The cook turns a chilli cutter by this handle, which must spin on its crank so that nothing rubs the fingers. Lengths start at the handle's inner end.

- Crank: a 5 mm steel rod. It leaves a bend of 8 mm centreline radius that ends 3.5 mm inside the handle, and stops at 21 mm.
- A push-on ring, 10 mm across, sits on the rod from 17.4 to 18.2 mm and keeps the handle on. It is pushed on from the outer end by a tube, and must not rub at its rim.
- A cap closes the outer end. Its spigot is 11.2 mm across and 4 mm long, with a bead standing 0.25 mm out, 2 mm from the end face. The cap is 13 mm across.
- Hand force up to 40 N, with wet fingers.
- The rod's axis comes down to 48 mm above the counter; leave 35 mm for knuckles.
- 100,000 a year, washed in hot water.

Fingers want a smooth, slightly swelling shape, so this is a PP moulding, 29 mm long, growing from 11.5 mm, beyond a short neck, to 14 mm. That leaves 41 mm above the counter.

It runs on the rod over a bore that starts at 5.3 mm. The first 3 mm flare to 8.2 mm, which makes room for the end of the crank's bend.

From 17 mm a recess 11.2 mm across takes the ring and the tube that pushes it on. It clears the ring by about 0.5 mm all round, while the bore allows only about 0.3 mm of side play. The handle therefore meets the rod first and the ring takes only end pull.

A groove 2 mm inside the outer end receives the cap's bead. Its holding flank slopes at 40° so that it strips off the core. Six small flutes round the bore hollow out what would be a thick wall.

CAD program (CadQuery, mm):

```python
"""Grip."""

from math import radians, tan
import cadquery as cq

DRAFT = 0.5
STRIP_OFF = 40  # the flank by which a bead leaves its mould, from the pull
ROD = 5
GRIP_L = 29
GRIP_SMALL = 11.5
GRIP_D = 14
NECK, NECK_L, GRIP_NOSE = 10.5, 2.5, 2.5
CAP = 13
RECESS = 11.2
RECESS_L = 12
FLUTES, FLUTE, FLUTE_L = 6, 2, 11  # core the grip round its bore
MOUTH, MOUTH_L = 8.2, 3  # the grip's bore flares over the crank's bend
BEAD = 0.25
BEAD_DOWN = 2
RUN_PLAY = 0.3


def taper(height, angle=DRAFT):
    return height * tan(radians(angle))


def snap_bead(z):
    """The bead of the cap and its groove in the grip: the holding flank, the crest and the lead-in."""
    r = RECESS / 2
    return [(r, z + BEAD / tan(radians(STRIP_OFF))), (r + BEAD, z), (r, z - 4 * BEAD)]


bore, r, floor = (ROD + RUN_PLAY) / 2, RECESS / 2, GRIP_L - RECESS_L
shoulder, belly = (GRIP_SMALL / 2, NECK_L + 0.7), (GRIP_D / 2, GRIP_L - GRIP_NOSE)
grip = (
    cq.Workplane("XZ")
    .moveTo(*shoulder)
    .sagittaArc(belly, -0.2)
    .polyline(
        [
            (CAP / 2, GRIP_L),
            (r + 0.3, GRIP_L),
            (r, GRIP_L - 0.6),
            *snap_bead(GRIP_L - BEAD_DOWN),
            (r - taper(RECESS_L), floor),
            (bore + taper(floor), floor),
            (bore, MOUTH_L),
            (MOUTH / 2, 0),
            (NECK / 2, 0),
            (NECK / 2 + 0.1, NECK_L),
        ],
        includeCurrent=True,
    )
    .close()
    .revolve(360, (0, 0, 0), (0, 1, 0))
    .faces("<Z")
    .edges(cq.selectors.RadiusNthSelector(-1))
    .fillet(0.6)
)

flute = cq.Solid.makeCone(FLUTE / 2 - taper(FLUTE_L, 1), FLUTE / 2, FLUTE_L)
flutes = (
    cq.Workplane("XY", origin=(0, 0, floor - FLUTE_L))
    .polarArray(bore + FLUTE / 4, 0, 360, FLUTES)
    .eachpoint(lambda loc: flute.moved(loc))
)

result = grip.cut(flutes)
```
